We have to fix a planetary reducer upright on the floor of a hollow turning column, and its own threads cannot be reached there. Your part goes between reducer and floor.

Datum: the column's axis and the floor's top face. The reducer's axis stands at x 137.5, y 99.9 mm. Its square flange of 142 mm has four M10 threads facing down on a circle of 165, and must sit 20 mm above the floor. Its 130 mm nose passes down into a bore in the 25 mm steel floor, which centres it and takes the side force. Its pinion, under the floor, pushes sideways with 20 kN at 53 mm below the floor's top, mostly toward -x when it turns one way and toward -y the other. What remains is a torque of 800 N m, either way, and the tilt from that push about the middle of the bore, 20 x (53 - 12.5) = 810 N m.

Walls stand at x 217 and y 192. A cable grommet of radius 52 surrounds the axis, and a switch nut of radius 11 sits at x 0, y 106. Everything enters through a door 270 mm wide, and is fixed and freed from above. 150 a year.

The reducer's threads face down, so it has to be screwed to a plate on the bench, and the plate to the floor from above. I use S235, 20 mm thick, laser-cut. The M10 heads are sunk 10.5 mm into its underside, which leaves 9.5 mm under them.

Four M12 screws hold it down. They stand outside the reducer's flange, two on each free side, so a key reaches them from above with the drive in place. They lie about 104 mm from the reducer's axis on average, so 800 N m puts 800 / (4 x 0.104) = 1.9 kN on each, which clamping friction carries. The tilt lifts the plate on the side that the pinion pushes toward, and a pair of screws stands there either way, at least 0.17 m from the far edge. That pulls each with about 810 / (2 x 0.17) = 2.4 kN, little beside the 40 kN or so with which a tightened M12 of class 8.8 clamps.

The hole for the nose is 131 mm, 1 mm over, because the floor's bore does the centring and two fits would fight. One corner is cut off and passes 66 mm from the column's axis, clear of the grommet. The plate is 184 x 196 mm, so it goes through the door.

The part in build123d (millimetres):

```python
"""Drive plate."""

import math
from collections import namedtuple
from functools import cache
from build123d import *

CLEAR = {3: 3.4, 4: 4.5, 5: 5.5, 6: 6.6, 8: 9, 10: 11, 12: 13.5, 16: 17.5, 20: 22}  # ISO 273, medium
COUNTERBORE = {5: (10, 5.5), 6: (11, 6.5), 8: (15, 8.5), 10: (18, 10.5), 12: (20, 12.5), 16: (26, 17)}  # DIN 974: diameter, depth
Splines = namedtuple("Splines", "teeth minor major width")  # ISO 14, centred on the minor diameter
FLANGE_T = 20
FLANGE_SPIGOT = 5
SLEW_M = 5
SLEW_Z1 = 17
SLEW_Z2 = 85
SLEW_CENTRES, SLEW_ANGLE = SLEW_M * (SLEW_Z2 - SLEW_Z1) / 2, 36
DRIVE_PLATE, DRIVE_PLATE_T = ((25, 70), (100, -12), (209, -12), (209, 184), (25, 184)), 20  # its corners
DRIVE_SCREWS = ((42, 165), (42, 95), (108, 6), (190, 6))  # beside the reducer, open from above
Frame = namedtuple("Frame", "side flange circle screw spigot spigot_h shaft shaft_l rotor cap cap_h plug plug_l")
FRAME_130 = Frame(130, 12, 145, 8, 110, 5, 22, 55, 68, 100, 47, 28, 42)  # IEC servo flanges
Planetary = namedtuple("Planetary", "side length spigot spigot_h circle screw boss shoulder splines seat frame")
SLEW_BOX = Planetary(142, 170, 130, DRIVE_PLATE_T + FLANGE_T + FLANGE_SPIGOT, 165, 10, 55, 48, Splines(8, 36, 42, 7), 50, FRAME_130)  # its nose holds the output bearings
HIGH = (Align.CENTER, Align.CENTER, Align.MAX)
X = Vector(1, 0, 0)
Z = Vector(0, 0, 1)


def polar(r, degrees):
    return r * math.cos(math.radians(degrees)), r * math.sin(math.radians(degrees))


def circle_of(d, n, start=0.0):
    return [polar(d / 2, start + 360 * k / n) for k in range(n)]


def level(z):
    return Plane.XY.offset(z)


UNDERSIDE = Plane((0, 0, 0), X, -Z)


def holes(plane, points, d, depth):
    """Plain holes into the part that is being built, from plane downward."""
    with Locations(*[plane.location * Pos(*p) for p in points]):
        Cylinder(d / 2, depth, align=HIGH, mode=Mode.SUBTRACT)


def counterbored(plane, points, m, depth, sunk=None):
    holes(plane, points, CLEAR[m], depth)
    holes(plane, points, COUNTERBORE[m][0], sunk or COUNTERBORE[m][1])


def outline(*corners):
    with BuildSketch() as sketch:
        with BuildLine():
            Polyline(*corners, close=True)
        make_face()
    return sketch.sketch


SLEW_AT = polar(SLEW_CENTRES, SLEW_ANGLE)
SLEW_SCREWS = [(SLEW_AT[0] + x, SLEW_AT[1] + y) for x, y in circle_of(SLEW_BOX.circle, 4, 45)]


@cache
def make_drive_plate():
    """The column's axis stands at its origin, and its underside lies on the floor at z = 0. The reducer is screwed to it on the bench, and the reducer's nose centres both in the floor's bore."""
    with BuildPart() as plate:
        extrude(outline(*DRIVE_PLATE), DRIVE_PLATE_T, dir=Z)
        holes(level(DRIVE_PLATE_T), [SLEW_AT], SLEW_BOX.spigot + 1, DRIVE_PLATE_T)
        holes(level(DRIVE_PLATE_T), DRIVE_SCREWS, CLEAR[12], DRIVE_PLATE_T)
        counterbored(UNDERSIDE, [(x, -y) for x, y in SLEW_SCREWS], SLEW_BOX.screw, DRIVE_PLATE_T)
    return plate.part


result = make_drive_plate()
```
